Each main pole of a 9 A contactor needs a conductor from its supply wire to a fixed contact point. There are three a product, 3,000,000 a year. Datum, mm: screw axis and the front of the clamping face; a left seen from the front, b up, d back.

- Wires clamp under an M3 screw with a saddle 7.4 by 6.8, at 0.8 N m, in a bay 7.7 wide.
- A plastic shelf supports it at d 1.5, above b −5.1, with a 4.48 hole on the axis.
- Below the shelf is a chamber: walls a ±3.1, floor d 11.15. Gripping faces stand at b −10.1 and −5.1; a rib from d 9.5 to the floor leaves a slot from a 1.5 to 3.1.
- A silver-nickel tip, 3.2 square, is welded on at b −7.8, d 6.5, its back at a 1.6. The moving contact presses it toward +a with 1.2 N.
- An insulating insert rests at d 0 over the chamber.
- Arcs nearby; 55 °C air.

One strip has to be nut, conductor and contact carrier. Brass C260, 1.5 mm thick, is stiff enough to press in and takes a tapped thread. At three million a year it comes from a progressive die, and it is silver-plated.

A collar drawn 0.8 mm high gives the screw 2.3 mm of thread. At 4.5 mm across it fits the 4.48 mm hole snugly and fixes the position.

Below the plate the strip narrows to a neck that bears on the chamber's wall at a −3.1 and so resists turning when the screw is loosened. The neck is 3.1 mm wide at its narrowest, and 9 A gives 9 / (3.1 x 1.5) = 1.9 A/mm².

A bend of 1.2 mm inside radius turns the strip back into a blade 4.8 mm wide. It lies along the wall at a 3.1, which takes the contact force and keeps the strip from turning when the screw is tightened. Barbs bring it to 5.5 mm, so they bite about 0.2 mm a side. The blade's end stands in the slot, 0.2 mm short of the floor.

CAD program (build123d, mm):

```python
"""Fixed contact right."""

from build123d import *

PLAY = 0.2
SCREW_Z = 16.8
SHELF_X = 12.5
FLOOR_X = 22.15
CHAMBER_W = 6.2
STRIP_T, BEND_R, PLATE_W, PLATE_OUT, PLATE_IN = 1.5, 1.2, 7, 3.4, 3.8
BLADE_TOOTH = 0.35
THREAD, COLLAR_D, COLLAR_H = 3, 4.5, 0.8  # M3 screw clamps to IEC 60999; the thread is formed in a drawn collar
PLATE_X = SHELF_X - STRIP_T
BLADE_Z = (6.8, 11.6)


def profile(*corners):
    """A face through corners (u, v), rounded where one is given as (u, v, radius)."""
    with BuildSketch() as outline:
        Polygon(*[c[:2] for c in corners], align=None)
        for u, v, radius in (c for c in corners if len(c) == 3):
            fillet(outline.vertices().sort_by_distance((u, v, 0))[0], radius)
    return outline.sketch


def tapped_collar():
    """The drawn M3 collar behind a terminal plate."""
    Cylinder(COLLAR_D / 2, STRIP_T + COLLAR_H, align=(Align.CENTER, Align.CENTER, Align.MIN))
    Hole(THREAD / 2, STRIP_T + COLLAR_H)


def bend_section():
    """A quarter ring about the origin, from -v round to +u."""
    with BuildSketch() as section:
        Circle(BEND_R + STRIP_T)
        Circle(BEND_R, mode=Mode.SUBTRACT)
        Rectangle(5, 5, align=(Align.MIN, Align.MAX), mode=Mode.INTERSECT)
    return section.sketch


BEND_OUT = BEND_R + STRIP_T
CONTACT_BEND, BLADE = CHAMBER_W / 2 - BEND_OUT, (BLADE_Z[0] - SCREW_Z, BLADE_Z[1] - SCREW_Z)


def contact_plate(shift):
    """Terminal plate and neck of a fixed contact about its screw, as far as the bend; the neck bears on the chamber's wall."""
    half, neck, bend = PLATE_W / 2, CHAMBER_W / 2, CONTACT_BEND + shift
    relief = bend - 0.4
    return ((half, PLATE_OUT, 0.5), (-half, PLATE_OUT, 0.5), (-half, -PLATE_IN), (-neck, BLADE[1] + 0.3), (-neck, BLADE[1] - 1.5 + shift / 2, 1),
            (shift - 1, BLADE[0], 0.5), (bend, BLADE[0]), (bend, BLADE[1]), (relief, BLADE[1], 0.3),
            (relief, -PLATE_IN, 0.4), (half, -PLATE_IN, 0.5))


def contact_blade():
    """The blade from the end of the bend, with a barb on each edge."""
    length, (a, b) = FLOOR_X - PLAY - PLATE_X - BEND_OUT, BLADE
    heel, toe = length - 3, length - 1.5
    return ((0, a), (heel, a), (heel, a - BLADE_TOOTH), (toe, a), (length, a, 0.5),
            (length, b, 0.5), (toe, b), (heel, b + BLADE_TOOTH), (heel, b), (0, b))


shift = 0

with BuildPart() as contact:
    extrude(profile(*contact_plate(shift)), STRIP_T)
    tapped_collar()
    with BuildSketch(Plane((CONTACT_BEND + shift, BLADE[1], BEND_OUT), x_dir=(1, 0, 0), z_dir=(0, -1, 0))):
        add(bend_section())
    extrude(amount=BLADE[1] - BLADE[0])
    with BuildSketch(Plane((CHAMBER_W / 2 + shift, 0, BEND_OUT), x_dir=(0, 0, 1), z_dir=(-1, 0, 0))):
        add(profile(*contact_blade()))
    extrude(amount=STRIP_T)

result = contact.part
```
